- Carries a cemented lens up and down inside a microscope adapter without turning. Yearly need: 2,000.
- Heights at mid-stroke, from the lower drive pin's axis. Stroke ±2 mm.
- Guide: greased 29 mm sleeve bore, closed by a floor at −10.5 and a ceiling at +20.5. Air must get past.
- Sleeve tracks, 4.1 × 9.1 mm upright, centred at 0 and +4 on opposite sides; keep them covered.
- Two drive pins, at 0 and +4 on opposite sides: M2.5 shank 4.4 mm long, 3.92 mm head, shoulder at radius 14.
- Lens: 20 mm across; lower face convex, radius 24.62, vertex at +4.93; upper vertex at +12.03.
- Lens retainer: M22 × 0.5 male, from +11.7 to +15.7, screwed in from above.
- Spring below: 25 mm across, top end at −3, up to 4.4 N.
- Light beam 17 mm across; 5 to 40 °C.

Lens seat and sliding face must share an axis, so they are turned in one chucking from aluminium tube. Black anodising cuts reflections.

- The outside is 28.91 mm, 0.09 under the sleeve before coating. The 26 mm length guides the cell, covers both tracks throughout, and leaves 0.5 mm to floor and ceiling at the ends of the stroke.
- The lens drops into a 20.07 mm bore. That play exceeds the shrinkage of aluminium round glass at 5 °C, which is under 0.01 mm. A chamfer leads the glass in from the retainer's thread. It rests on a lip with an 18.5 mm opening.
- A flat milled 14 mm from the axis, a quarter turn from the pins, opens a 0.5 mm air gap, so the greased cell does not pump.
- Two 5 mm spot faces give the pins square seats, with M2.5 threads through the wall.
- A 25.6 mm pocket, 5 mm deep, centres the spring. Its wall is 1.2 mm at the flat.

The model, in CadQuery:

```python
"""Lens cell. Its origin is on the axis in its lower face, 8 mm below the lower drive pin.

SLEEVE_FLOOR and the heights ending in _Z count from under the adapter's foot, 15.5 mm below that pin at mid-stroke.
"""

import math
import cadquery as cq

EDGE = 0.2  # broken edges
LEAD_IN = 0.5  # chamfers at thread starts and sliding ends
SLEEVE_BORE = 29
SLEEVE_FLOOR = 5
SHOULDER_Z = 38
C_BACK_FOCUS = 17.526
LEAD = 8
TRAVEL, OVERRUN, PIN_Z = 4, 0.5, 15.5  # the lens's stroke, the room left past each stop, the lower pin's height at mid-stroke
PINS = [(angle, PIN_Z + LEAD * angle / 360) for angle in (0, 180)]  # two opposite pins, half a turn apart in the same helix
PIN_SEAT_R, PIN_SEAT_D = 14, 5  # spot faces on the cell
PIN_THREAD = 2.5
SPRING_D = 25
SPRING_FITTED = 11
SPRING_Z, SPRING_POCKET_D = 1.5, SPRING_D + 0.6
RATIO, FOCAL, BACK_FOCAL = 0.35, 50, 45.5
LENS_D, CROWN_T, FLINT_T = 20, 5.3, 1.8
CROWN_R = 24.62
LENS_Z = SHOULDER_Z + C_BACK_FOCUS - (BACK_FOCAL - RATIO * FOCAL)  # the flint's vertex, when the image lies on the sensor


def sag(radius, d):
    """How far the lens's convex lower face rises from its vertex at diameter d."""
    return radius - math.copysign(math.sqrt(radius**2 - d**2 / 4), radius)


CELL_D, CELL_H, CELL_Z = SLEEVE_BORE - 0.09, 26, SLEEVE_FLOOR + OVERRUN + TRAVEL / 2  # the two coats take 0.04 of the play
CELL_BORE, CELL_LIP, CELL_POCKET_H = 19, 1, SPRING_Z + SPRING_FITTED - CELL_Z
VENT_R = 14  # a flat along the cell, away from the tracks, lets air past
APERTURE, LENS_BORE, LENS_BORE_H = 18.5, LENS_D + 0.07, 4
RETAINER_THREAD = 22
RETAINER_PITCH = 0.5
LENS_LEAD_IN = (RETAINER_THREAD - RETAINER_PITCH - LENS_BORE) / 2  # leads the glass from the thread's crests into its bore
CELL_RELIEF_D, CELL_RELIEF_W = 22.2, 1.1
LENS_SEAT = LENS_Z - FLINT_T - CROWN_T + sag(CROWN_R, APERTURE) - CELL_Z
CELL_STEP = LENS_SEAT + LENS_BORE_H
CELL_OUTSIDE = [(CELL_D - 2 * LEAD_IN, 0), (CELL_D, LEAD_IN), (CELL_D, CELL_H - LEAD_IN), (CELL_D - 2 * LEAD_IN, CELL_H)]
CELL_CORE = [(RETAINER_THREAD + 2 * EDGE, CELL_H), (RETAINER_THREAD, CELL_H - EDGE), (RETAINER_THREAD, CELL_STEP)]
CELL_SEAT = [(LENS_BORE + 2 * LENS_LEAD_IN, CELL_STEP), (LENS_BORE, CELL_STEP - LENS_LEAD_IN), (LENS_BORE, LENS_SEAT), (APERTURE, LENS_SEAT)]
CELL_UNDER = [(APERTURE, LENS_SEAT - CELL_LIP), (CELL_BORE, LENS_SEAT - CELL_LIP), (CELL_BORE, CELL_POCKET_H),
              (SPRING_POCKET_D, CELL_POCKET_H), (SPRING_POCKET_D, EDGE), (SPRING_POCKET_D + 2 * EDGE, 0)]


def section(profile):
    """The half section of a turned shape, ready to revolve about Z."""
    return cq.Workplane("XZ").polyline([(d / 2, z) for d, z in profile]).close()


def band(d1, d2, z, width):
    """The half section of a groove between two diameters, from z upward."""
    return section([(d1, z), (d2, z), (d2, z + width), (d1, z + width)])


cell = section(CELL_OUTSIDE + CELL_CORE + CELL_SEAT + CELL_UNDER).revolve(360, (0, 0, 0), (0, 1, 0))
cell = cell.cut(band(RETAINER_THREAD, CELL_RELIEF_D, CELL_STEP, CELL_RELIEF_W).revolve(360, (0, 0, 0), (0, 1, 0)))
cell = cell.cut(cq.Workplane("XY", origin=(0, VENT_R, 0)).box(CELL_D, CELL_D, CELL_H, centered=(True, False, False)))

pin_hole = (
    cq.Workplane("YZ")
    .circle(PIN_THREAD / 2)
    .extrude(CELL_D / 2)
    .union(cq.Workplane("YZ", origin=(PIN_SEAT_R, 0, 0)).circle(PIN_SEAT_D / 2).extrude(PIN_SEAT_D))
)
for angle, z in PINS:
    cell = cell.cut(pin_hole.rotate((0, 0, 0), (0, 0, 1), angle).translate((0, 0, z - CELL_Z)))

result = cell
```
